Lower half of a small gearbox that turns a lead nut in a drone.

- Datum: nut axis, top of the tray it stands on.
- A fixed guide flange, 8 mm across and 2 mm high, rises from the tray at the datum and locates the gearbox.
- Above it sits a thrust ball bearing, 10 mm outside and 4 mm high, then a gear 11 mm across the teeth. The gear and its collars need 4 mm of height, up to the underside of a cap.
- An equal pinion turns at x -10. Its 7 mm hub reaches 3.4 mm below the teeth.
- M2 screws come from the tray below and from the cap above, both at x -17.2 and 5.7, y ±5.2. They reach in by up to 3.5 mm.
- The whole gearbox passes through an opening of 27.3 x 14.8 mm, whose corners have a radius of 1.6 mm.
- A hard landing lifts the cap with 300 N.
- Yearly need: two.

Bearing, gear and guide must share one axis, so their bores are milled from above in one clamping of an aluminium 6061-T6 block, 26.9 x 14.4 x 11 mm. That leaves 0.2 mm a side in the opening.

- **Pilot:** an 8.05 mm bore fits over the guide's flange.
- **Bearing seat:** 10.05 mm across, on a ledge 3 mm up. The bearing thus stays 1 mm above the flange.
- **Gear room:** two overlapping 11.8 mm bores, 4 mm deep, give the teeth 0.4 mm all round. A 7.8 mm bore goes on down for the pinion's hub.
- **Threads:** four M2 holes run right through and serve the screws from both faces. The bearing lies nearer the rear pair, so in a hard landing each of those two screws carries about 113 N, or 54 MPa in M2.

The thinnest place is the 0.8 mm between the gear room and the two rear threads.

CAD program (FreeCAD, mm):

```python
"""Drive base."""

import FreeCAD as App
import Part
from FreeCAD import Vector

LEAD_IN = 0.3
WELL_R = 1.6
MODULE = 0.5
TEETH = 20
GEAR_W = 3
GEAR_X = -MODULE * TEETH
GEAR_ROOM, PINION_ROOM = 11.8, 7.8
THRUST_H = 4
THRUST_SEAT = 10.05
DRIVE_FRONT, DRIVE_REAR, DRIVE_W = -19.2, 7.7, 14.4
DRIVE_SCREWS = [(x, y) for x in (DRIVE_FRONT + 2, DRIVE_REAR - 2) for y in (2 - DRIVE_W / 2, DRIVE_W / 2 - 2)]
COLLAR_H = 0.5
LEDGE = 3
GEAR_Z = LEDGE + THRUST_H + COLLAR_H
BASE_H = GEAR_Z + GEAR_W + COLLAR_H
GUIDE_PILOT = 8.05

base = Part.makeBox(DRIVE_REAR - DRIVE_FRONT, DRIVE_W, BASE_H, Vector(DRIVE_FRONT, -DRIVE_W / 2, 0))
base = base.makeFillet(WELL_R, [e for e in base.Edges if e.BoundBox.ZLength > BASE_H / 2])

seat_top = LEDGE + THRUST_H
for x in (0, GEAR_X):
    base = base.cut(Part.makeCylinder(GEAR_ROOM / 2, BASE_H - seat_top, Vector(x, 0, seat_top)))
base = base.cut(Part.makeCylinder(THRUST_SEAT / 2, THRUST_H, Vector(0, 0, LEDGE)))
base = base.cut(Part.makeCone(THRUST_SEAT / 2, THRUST_SEAT / 2 + LEAD_IN, LEAD_IN, Vector(0, 0, seat_top - LEAD_IN)))
base = base.cut(Part.makeCylinder(GUIDE_PILOT / 2, BASE_H))
base = base.cut(Part.makeCylinder(PINION_ROOM / 2, BASE_H, Vector(GEAR_X, 0, 0)))
for x, y in DRIVE_SCREWS:
    base = base.cut(Part.makeCylinder(2 / 2, BASE_H, Vector(x, y, 0)))  # M2, from both faces

result = base.removeSplitter()
Part.show(result)
```
